- Job: carries a machine's headstock on one vertical way of its column, on a film of pressurised oil.
- The way is ground cast iron, 300 mm wide. The headstock's seat is 1,180 mm long and stands 10 mm off the way. Of that gap, 0.03 mm must remain as the oil film.
- Oil comes at 40 bar, separately controlled, from two 7 mm holes in the seat. They lie 330 mm to either side of its middle, one 54 mm and one 18 mm off the centre line.
- The two ends must carry independently, since the headstock tries to tip. Worst load on one end: 100 kN.
- Speed up to 20 m/min. If the oil fails, the piece must not score the way.
- 24 a year.

If the film fails, this piece should wear and not the way, so it is bronze CuSn12, milled from cast flat and scraped on its running faces. It is bonded to the seat.

The strip is 1,160 x 260 mm and 9.97 mm thick, which leaves the 0.03 mm film. That thickness must include the glue, which alone could fill 0.03 mm. So the strip is bonded with stock left on its running faces, then milled and scraped until they stand 9.97 mm off the seat. Each end has its own pad, 500 mm long, with a pocket of 460 x 220 mm inside a 20 mm land. Taking the pressure to the middle of the land, 100 kN / (480 x 240 mm) is 8.7 bar, well below the 40 bar supply.

A gutter 160 mm long crosses the full width between the pads. It lets their oil escape sideways, so that one pad's pressure can't feed the other.

The two oil holes lie at different distances from the centre line. A slot 10 x 120 mm through each pocket meets either one, so the strip fits both ways and either way round.

The part in build123d (millimetres):

```python
"""Headstock way liner, laid flat: x runs along the way, z = 0 is the way's face, and the seat lies at z = 10."""

import math
from build123d import *

X, Y, Z = Vector(1, 0, 0), Vector(0, 1, 0), Vector(0, 0, 1)
ADD = Mode.ADD
CUT = Mode.SUBTRACT


def about(middle, size):
    return middle - size / 2, middle + size / 2


FILM, PAD, PAD_LAND, POCKET_DEPTH = 0.03, 10, 20, 3
WAY_PAD = (500, 260, 120, PAD_LAND)
HEADSTOCK_PADS = (-330, 330)


def block(x, y, z, mode=ADD, at=((0, 0, 0),)):
    """A box between the limits x, y and z, repeated at each place."""
    with Locations(*at), Locations((sum(x) / 2, sum(y) / 2, sum(z) / 2)):
        Box(*(abs(b - a) for a, b in (x, y, z)), mode=mode)


def outline(corners):
    """A face from corners (u, v) or (u, v, radius)."""
    points, edges, ends = [Vector(c[0], c[1]) for c in corners], [], []
    for k, (point, corner) in enumerate(zip(points, corners)):
        radius = corner[2] if len(corner) > 2 else 0
        back, on = (points[k - 1] - point).normalized(), (points[(k + 1) % len(points)] - point).normalized()
        half = math.radians(back.get_angle(on)) / 2
        reach = radius / math.tan(half)
        ends.append((point + back * reach, point + on * reach))
        if radius:
            edges.append(Edge.make_three_point_arc(ends[-1][0], point + (back + on).normalized() * (radius / math.sin(half) - radius), ends[-1][1]))
    edges += [Edge.make_line(ends[k - 1][1], ends[k][0]) for k in range(len(ends)) if (ends[k - 1][1] - ends[k][0]).length > 1e-6]
    return Face(Wire(edges))


def prisms(axis, sections, span, mode=ADD):
    """Outlines drawn out along an axis; their corners are (y, z), (x, z) or (x, y)."""
    plane, way = {"x": (Plane.YZ, X), "y": (Plane.XZ, Y), "z": (Plane.XY, Z)}[axis]
    extrude([Pos(way * min(span)) * (plane * outline(corners)) for corners in sections], abs(span[1] - span[0]), dir=way, mode=mode)


def prism(axis, corners, span, mode=ADD):
    prisms(axis, [corners], span, mode)


def rounded(u, v, radius):
    """Corners of a rectangle between the limits u and v."""
    return [(u[0], v[0], radius), (u[1], v[0], radius), (u[1], v[1], radius), (u[0], v[1], radius)]


def liner_pockets(pad, stations):
    """Outline and depth of each pocket, of its inlet, and of the gutters between the pads."""
    length, width, inlet, land = pad
    pockets = [(rounded(about(u, length - 2 * land), about(0, width - 2 * land), 12), POCKET_DEPTH) for u in stations]
    gutters = [(rounded((a + length / 2, b - length / 2), about(0, width + 30), 12), POCKET_DEPTH) for a, b in zip(stations, stations[1:])]
    return pockets + gutters + [(rounded(about(u, 10), about(0, inlet), 5), PAD) for u in stations]


pad = WAY_PAD
stations = HEADSTOCK_PADS

with BuildPart() as strip:
    block((stations[0] - pad[0] / 2, stations[-1] + pad[0] / 2), about(0, pad[1]), (FILM, PAD))
    for corners, depth in liner_pockets(pad, stations):
        prism("z", corners, (0, depth), CUT)

result = strip.part
```
